The bent neck of a welding torch needs an outer skin that stiffens it and stays dead. Inside runs a 10 mm copper conductor in an insulating sleeve 12.9 mm across. From the rear end, the conductor's centre line goes 54 mm straight, turns 45° on a 100 mm radius, then runs 39 mm straight to the front end of this part. A clamping sleeve with a 15.05 mm bore is glued over the first 36 mm. At the front, a plastic bush with the same bore covers the last 5 mm, and its M3 screw must engage 2.5 mm from the end, square to the plane of the bend. In a collision the neck sees up to 8.8 N m before the torch gives way. Arc heat, spatter. 400 a year.

Both neighbours fit over 15 mm and the sleeve inside needs 12.9, so this is a 15 mm tube with a 1 mm wall. Stainless 304 stands the heat and spatter and bends well: on a 100 mm radius the outer fibre stretches by 7.5 / 100 = 7.5 per cent. At 8.8 N m the section sees 8,800 / 144 = 61 MPa, well below yield.

The order of work matters more than the shape. With 0.05 mm of play per side, a bent jacket could not be pushed over a bent conductor. So the tube, 172 mm along its centre line, is slid over sleeve and conductor while all are straight, and the filled neck is bent once. The filling also keeps the thin wall round. The 3.1 mm hole for the bush's screw is drilled before all this, in the bare tube, and deburred inside. Drilled afterward, the drill's point would run about 1 mm into the 1.4 mm wall of the insulating sleeve before the hole was full size, and the jacket could become live. The hole lies 36.5 mm beyond the bend, so bending leaves it round, and a pin fixed to the bender, which reaches into it by no more than the wall's 1 mm, sets it square to the plane of the bend.

The part in CadQuery (millimetres):

```python
"""Neck jacket. Its rear end lies at z = -218, on the z axis; from there it runs down and bends toward -x."""

import math
import cadquery as cq

NECK_D = 15
NECK_TOP = -216
NECK_BEND_AT = -272
NECK_R = 100
NECK_ANGLE = 45
NECK_RUN = 34
JACKET_WALL = 1
JACKET_END = 5
JACKET_HOLE_D = 3.1


def on_bend(angle):
    """The (x, z) point of the neck's axis at an angle round the bend."""
    a = math.radians(angle)
    return NECK_R * (math.cos(a) - 1), NECK_BEND_AT - NECK_R * math.sin(a)


def on_run(end):
    """The (x, z) point of the neck's axis at end, which is measured from a point NECK_RUN beyond the bend."""
    a = math.radians(NECK_ANGLE)
    x, z = on_bend(NECK_ANGLE)
    return x - (NECK_RUN + end) * math.sin(a), z - (NECK_RUN + end) * math.cos(a)


path = (
    cq.Workplane("XZ")
    .moveTo(0, NECK_TOP - 2)
    .lineTo(0, NECK_BEND_AT)
    .threePointArc(on_bend(NECK_ANGLE / 2), on_bend(NECK_ANGLE))
    .lineTo(*on_run(JACKET_END))
)

jacket = (
    cq.Workplane("XY", origin=(0, 0, NECK_TOP - 2))
    .circle(NECK_D / 2)
    .circle(NECK_D / 2 - JACKET_WALL)
    .sweep(path)
)

# key hole, through the +y wall only
key_x, key_z = on_run(JACKET_END / 2)
key_hole = (
    cq.Workplane("XZ", origin=(key_x, NECK_D / 2, key_z))
    .circle(JACKET_HOLE_D / 2)
    .extrude(JACKET_WALL + 0.4)
)

result = jacket.cut(key_hole)
```
